The front caster of a robot vacuum cleaner swivels endlessly on this part, which must also keep it from falling out when the cleaner is lifted. From the underside of the caster bowl's roof, measured upward: the bowl grips it in a 3.96 mm bore from 0 to 6 mm, and the chassis has a plain 4.16 mm bore from 6.4 to 16 mm, open above. The caster's roller, 10 mm in radius, turns close below; its axis lies 7.5 mm behind the swivel axis and 11 mm under the datum. The floor pushes up with 9 N at the roller, and a sill pushes back with up to 12 N at axle height. Floors may be damp. 50,000 a year.

Bending is worst where the stem enters the chassis: 12 × 17.4 + 9 × 7.5 = 276 N mm. A 4 mm shank sees 276 / 6.28 = 44 MPa, little for any steel, so soft C10C will do. At this volume it is cold headed in one blow, which wastes no metal, and then zinc plated against damp.

The shank presses into the bowl and turns in the chassis bore. Its head, 6.4 mm across, bears against the bowl's roof from below. The head is only 1.2 mm thick because the roller passes under its edge with 0.8 mm to spare; at 2 mm it would all but touch.

The top stands 2.7 mm out of the chassis. A rolled groove there, 3.2 mm in diameter and 0.7 wide, takes a standard retaining clip. A 0.4 mm chamfer leads the stem in.

The part in CadQuery (millimetres):

```python
"""Caster stem, head down. Heights are from the floor; the underside of the bowl's roof is at z = 21."""

import cadquery as cq

STEM_D, STEM_HEAD, STEM_Z, CLIP_GROOVE = 4, 6.4, (19.8, 21, 39.7), (3.2, 37.1, 37.8)  # groove for a DIN 6799 clip

(low, seat, top), (groove_d, groove_low, groove_high) = STEM_Z, CLIP_GROOVE

stem = (
    cq.Workplane("XY", origin=(0, 0, low))
    .circle(STEM_HEAD / 2)
    .extrude(seat - low)
    .faces("<Z")
    .edges()
    .fillet(0.3)
    .faces(">Z")
    .workplane()
    .circle(STEM_D / 2)
    .extrude(top - seat)
    .faces(">Z")
    .edges()
    .chamfer(0.4)
)

groove = (
    cq.Workplane("XY", origin=(0, 0, groove_low))
    .circle((STEM_D + 1) / 2)
    .circle(groove_d / 2)
    .extrude(groove_high - groove_low)
)

result = stem.cut(groove)
```
